In a camera head, one servo turns left and right and carries a second servo that nods the camera. This part joins the two.

Datum: the pan axis and the top face of the lower servo's round horn.

- Lower horn: 22 mm across, four M2 screws on a 16 mm circle, at 45°.
- Upper servo: its axis lies crosswise, 45 mm above the datum. Its case is 35.6 mm wide fore and aft, 35.5 mm across, and ends 6.9 mm above the datum.
- Fixing: two M2.5 holes in its front face and two in its rear face, 24 mm below its axis and ±9 mm across.
- The camera's arms swing on both ends of the upper servo's axis, from 22.7 mm out. Leads leave there too.
- Load: up to 3.7 N m about the upper axis.
- Dust and sun; one a year.

Both ends of the upper servo belong to the swinging arms and the leads, so I hold it by its front and rear faces. That makes the part a U: a base on the horn and two legs, 35.6 mm apart inside, that hug the case. The strip is 30 mm wide, well inside the arms.

The legs stop 27 mm up, 6 mm above their screws, which leaves the upper half of the servo free. Between base and case there are 4.9 mm, enough for the M2 heads.

At stall, 3.7 N m pulls one leg up and pushes the other down with 98 N. The base bends across the horn's screw holes with about 1,290 N mm, or 77 MPa in 2 mm sheet. One millimetre would see 307 MPa and stay bent.

Aluminium 5052 is laser-cut and folded twice at a 2 mm inside radius, with no tool to pay for.

CAD program (build123d, mm):

```python
"""Pan bracket."""

import math
from build123d import *

X = Vector(1, 0, 0)
Z = Vector(0, 0, 1)
ON_BASE = (Align.CENTER, Align.CENTER, Align.MIN)


def circle_of(count, diameter, start=0):
    turns = [math.radians(start + 360 * k / count) for k in range(count)]
    return [(diameter / 2 * math.cos(t), diameter / 2 * math.sin(t)) for t in turns]


CLEAR = {2: 2.4, 2.5: 2.9, 3: 3.4, 4: 4.5, 5: 5.5, 6: 6.6, 8: 9, 10: 11}
SERVO_W = 35.6
HORN_HOLES = circle_of(4, 16, 45)
BRACKET_T = 2
TILT_RISE = 45
TILT_SIDE_HOLES = [(-9, -24), (9, -24)]  # in the upper servo's front and rear faces: across and up from its axis


def facing(at, normal, x_dir=None):
    """A place whose z axis is the normal."""
    return Location(Plane(origin=at, z_dir=normal) if x_dir is None else Plane(origin=at, x_dir=x_dir, z_dir=normal))


def level(spots, z):
    return [(x, y, z) for x, y in spots]


def rods(diameter, spots, along, length, mode=Mode.ADD):
    with Locations(*[facing(at, along) for at in spots]):
        Cylinder(diameter / 2, length, align=ON_BASE, mode=mode)


def holes(diameter, spots, along, depth):
    rods(diameter, spots, along, depth, Mode.SUBTRACT)


def bent_strip(points, thickness, plane=Plane.XZ, radius=None):
    """The section of a bent sheet along its middle line; the inside radius is one thickness, if no other is given."""
    with BuildSketch(plane) as sketch:
        with BuildLine():
            FilletPolyline(*points, radius=(radius or thickness) + thickness / 2)
        trace(line_width=thickness)
    return sketch.sketch


leg, top = (SERVO_W + BRACKET_T) / 2, TILT_RISE + TILT_SIDE_HOLES[0][1] + 6
with BuildPart() as part:
    extrude(bent_strip([(-leg, top), (-leg, BRACKET_T / 2), (leg, BRACKET_T / 2), (leg, top)], BRACKET_T), 15, both=True)
    holes(CLEAR[2], level(HORN_HOLES, 0), Z, BRACKET_T)
    holes(CLEAR[2.5], [(-30, y, TILT_RISE + z) for y, z in TILT_SIDE_HOLES], X, 60)

result = part.part
```
